A drone's power cable passes over a swivelling guide on the carrier's mast. The guide is split along the cable's path, and I need the half that closes it.

Take x from the swivel's axis, z up from the underside of the clamping zone, and the cable's plane as y = 0. The 11 mm cable comes up at x = 50, turns over in a half circle and goes down again at x = 230. It must be gripped on both legs between z = 0 and 24, firmly enough for a 100 N jerk, and lie loose in between. The existing half has cross holes for M5 screws at z = 12, 16 mm either side of each leg. Its joint face stops 0.4 mm short of the cable's plane.

Below the grips the cable swings up to 30° in any direction. Nowhere may it bend tighter than 82.5 mm radius. Sun and rain all season; twenty a year, and the cable must come out without taking its plugs off.

A curved half tube with two trumpets would need a costly mould, and twenty a year never repay it. Printed in PA12 powder it needs no tool. The sun makes plain PA12 brittle, so the part is ordered in black with UV protection.

The arch follows the half circle of 90 mm radius that the two legs set. Its bore is 14, so the 11 mm cable lies loose, and its wall is 3.5. At each leg the bore narrows to 11 through a block 24 high. The joint face stops 0.4 short of the cable's plane. With the same on the other half, there is a 0.8 gap for the screws to close, so they press on the jacket and not on plastic. Two 5.5 mm holes flank each leg.

Under each grip a bell mouth 45 deep flares on an 85 mm radius. Its curve turns through 32°, so the cable at its widest swing still lies on the curve and never on the rim. The joint is another matter: when the cable swings in its own plane, it lies along the gap's two edges, and square ones can chafe the jacket. This half's edges are therefore rounded to 0.5 mm, in the mouths and on up through the grips. The gap's other edge belongs to the existing half, so its designer is asked for the same 0.5 mm there; left square, that edge can still chafe.

The part in build123d (millimetres):

```python
"""Fairlead cap. Four screws draw it across the gap onto the tether's jacket."""

import math
from build123d import *

SIDES = (-1, 1)  # left, right; or near, far
CLEAR = {3: 3.4, 4: 4.5, 5: 5.5, 6: 6.6, 8: 9, 10: 10.2, 12: 13}
ARCH_R, ARCH_X, ARCH_D, ARCH_BORE = 90, 140, 21, 14  # of the tether's way over a fairlead, from its swivel
THROATS = [ARCH_X + s * ARCH_R for s in SIDES]
GRIP, GRIP_GAP, GRIP_SCREWS = (44, 16, 24), 0.8, [x + s * 16 for x in THROATS for s in SIDES]
MOUTH_L, MOUTH_R, MOUTH_WALL = 45, 85, 2.5  # 7.5 cable diameters or more
TETHER_D = 11
JOINT_R = 0.5  # the tether lies along the joint's edges when it swings in its own plane
UP = (Align.CENTER, Align.CENTER, Align.MIN)
Y = Vector(0, 1, 0)
Z = Vector(0, 0, 1)


def aim(point, way, across=None):
    """The place at a point whose z is the given way."""
    return Location(Plane(origin=point, x_dir=across, z_dir=way))


def boss(point, way, d, length, mode=Mode.ADD):
    with Locations(aim(point, way)):
        Cylinder(d / 2, length, align=UP, mode=mode)


def bore(point, way, d, depth):
    boss(point, way, d, depth, Mode.SUBTRACT)


def block(point, size, mode=Mode.ADD):
    """A box that stands on the point."""
    with Locations(point):
        Box(*size, align=UP, mode=mode)


def fairlead_half(side):
    """An arch between two throats, each with a bell mouth under it, split along the tether's way; x from the swivel toward the drone."""
    r, high, angle = TETHER_D / 2, GRIP[2], math.degrees(math.asin(MOUTH_L / MOUTH_R))
    with BuildSketch(Plane.XY.offset(high)) as tube, Locations((THROATS[0], 0)):
        Circle(ARCH_D / 2)
        Circle(ARCH_BORE / 2, mode=Mode.SUBTRACT)
    revolve(tube.sketch, Axis((ARCH_X, 0, high), Y), 180)
    for x in THROATS:
        block((x, 0, 0), GRIP)
        boss((x, 0, 0), Z, ARCH_D, high)
        bore((x, 0, 0), Z, TETHER_D, high)
        with BuildSketch(Plane.XZ) as mouth:
            with BuildLine():
                inner, outer = [CenterArc((x + r + MOUTH_R, 0), radius, 180, angle) for radius in (MOUTH_R, MOUTH_R - MOUTH_WALL)]
                Line(inner @ 0, outer @ 0)
                Line(inner @ 1, outer @ 1)
            make_face()
        revolve(mouth.sketch, Axis((x, 0, 0), Z))
    for x in GRIP_SCREWS:
        bore((x, -GRIP[1] / 2, high / 2), Y, CLEAR[5], GRIP[1])
    split(bisect_by=Plane((0, side * GRIP_GAP / 2, 0), z_dir=Y * side))


with BuildPart() as cap:
    fairlead_half(1)
    # the joint's edges along the tether, just under and just over each grip's lower end
    lips = [cap.edges().sort_by_distance(Vector(x + s * TETHER_D / 2, GRIP_GAP / 2, z))[0] for x in THROATS for s in SIDES for z in (-1, 1)]
    fillet(lips, JOINT_R)

result = cap.part
```
